A floor robot for young children has one button, which starts and stops its program. A lamp beneath must shine through it. Heights are from the underside of the robot's top, upward.
- The opening is a rounded triangle with an inscribed radius of 8.45 mm and corners of R3.45, narrowing upward by 1° a side. Its collar ends at +5.5 mm.
- Below, on the opening's centre, stands a tactile switch. Its plunger is 3.5 mm across, ends at +1.0 mm and moves 0.25 mm at 5 N.
- The circuit board lies at -12 mm.
- The button goes in from below before the board is fitted, and must never come out upward.
- Moulding tolerances must not hold the switch down.
- Fists and feet will land on it; indoor use.
- 5,000 a year.

The lamp calls for a material that passes light, and the fists for a tough one: translucent polycarbonate, injection moulded. The triangle follows the opening with 0.25 mm of play a side and the same 1° of draft.

A 1.6 mm flange reaches about 1.35 mm under the edge of the opening, so the button can't be pulled out. The flange's top sits 0.4 mm below the underside of the robot's top, and the button stands on the switch. A shell that comes out slightly low therefore doesn't press it.

The top ends 0.3 mm below the collar, which takes a flat blow first. Inside, the button is hollow with 1.6 mm walls. A self-adhesive disc of translucent silicone, 50 Shore A, 4 mm across and 2.5 mm thick, sticks under the top and passes on the 5 N. With 0.1 mm of adhesive it fills the 2.6 mm down to the plunger. The mould parts at the flange, where the parting line and gate stay hidden.

A heel is soft and sinks in past the collar. If only the switch stopped the button, 0.2 MPa on its 320 mm² would put 64 N on the switch, while small tactile switches usually bear about 30 N. So three posts, 2.8 mm across, reach from the flange's corners down to -11.0 mm, 1 mm above the board.

The silicone gives way by 1 mm for each 10 to 16 N, so under a push in the middle the switch clicks within 0.25 + 5 / 10 = 0.75 mm, before the posts land. When they do, the silicone is squeezed by 0.75 mm and about half as stiff again, which puts at most 0.75 × 16 × 1.5 = 18 N on the switch. The posts pass the rest to the board. Its designer is asked to keep a 5 mm circle under each post, 13.2 mm from the switch's centre, free of parts and tracks, and to screw the board down close enough to bear 64 N there.

A push off the middle tilts the button, and a post lands early. At 8 mm from the centre toward a corner, the click then takes 5 × 13.2 / (13.2 - 8) = 13 N. Toward a side, two posts land 6.6 mm out, so at 5 mm it can take 5 × 6.6 / (6.6 - 5) = 21 N, and at the very edge the switch may not click at all. Children should try a printed button with its pad before the mould is made.

The model, in CadQuery:

```python
"""Start button. Its origin lies on the flange's top. It stands on the switch through a 2.5 mm silicone pad, with play under the shell, so that no tolerance presses the switch."""

import cadquery as cq

WALL = 2
DRAFT = 1
RIB_DRAFT = 0.6
TOP = 23.5
PLY = 3
GLUE = 0.2
SEAT = TOP - PLY - GLUE
CEILING = SEAT - WALL
BUTTON_IN_R = 8.2
BUTTON_R = 3.2
BUTTON_WALL = 1.6
BUTTON_FLANGE = 1.6
BUTTON_PLAY = 0.4
BUTTON_Z = CEILING - BUTTON_PLAY
PCB, BOARD_Z = 1.6, 4.7
BOARD_TOP = BOARD_Z + PCB
POST_D, POST_GAP = 2.8, 1  # the pad lets the switch click within this gap, if pushed in the middle


def level(z):
    return cq.Workplane("XY", origin=(0, 0, z))


def triangle(grow=0.0):
    """The start button, pointing to the nose."""
    return (
        cq.Sketch()
        .regularPolygon(2 * (BUTTON_IN_R + grow), 3, angle=180)
        .vertices()
        .fillet(BUTTON_R + grow)
    )


top, post_end = TOP - BUTTON_Z, BOARD_TOP + POST_GAP - BUTTON_Z
button = level(0).placeSketch(triangle()).extrude(top, taper=DRAFT).faces(">Z").edges().fillet(0.8)
flange = level(0).placeSketch(triangle(BUTTON_FLANGE)).extrude(-BUTTON_FLANGE, taper=DRAFT)
cavity = (
    level(-BUTTON_FLANGE)
    .placeSketch(triangle(-BUTTON_WALL))
    .extrude(top - BUTTON_WALL + BUTTON_FLANGE, taper=DRAFT)
)
posts = (  # posts under the corners, which land on the board and spare the switch
    level(-BUTTON_FLANGE)
    .polarArray(2 * BUTTON_IN_R - BUTTON_R, -90, 360, 3)
    .circle(POST_D / 2)
    .extrude(post_end + BUTTON_FLANGE, taper=RIB_DRAFT)
)

result = button.union(flange).cut(cavity).union(posts)
```
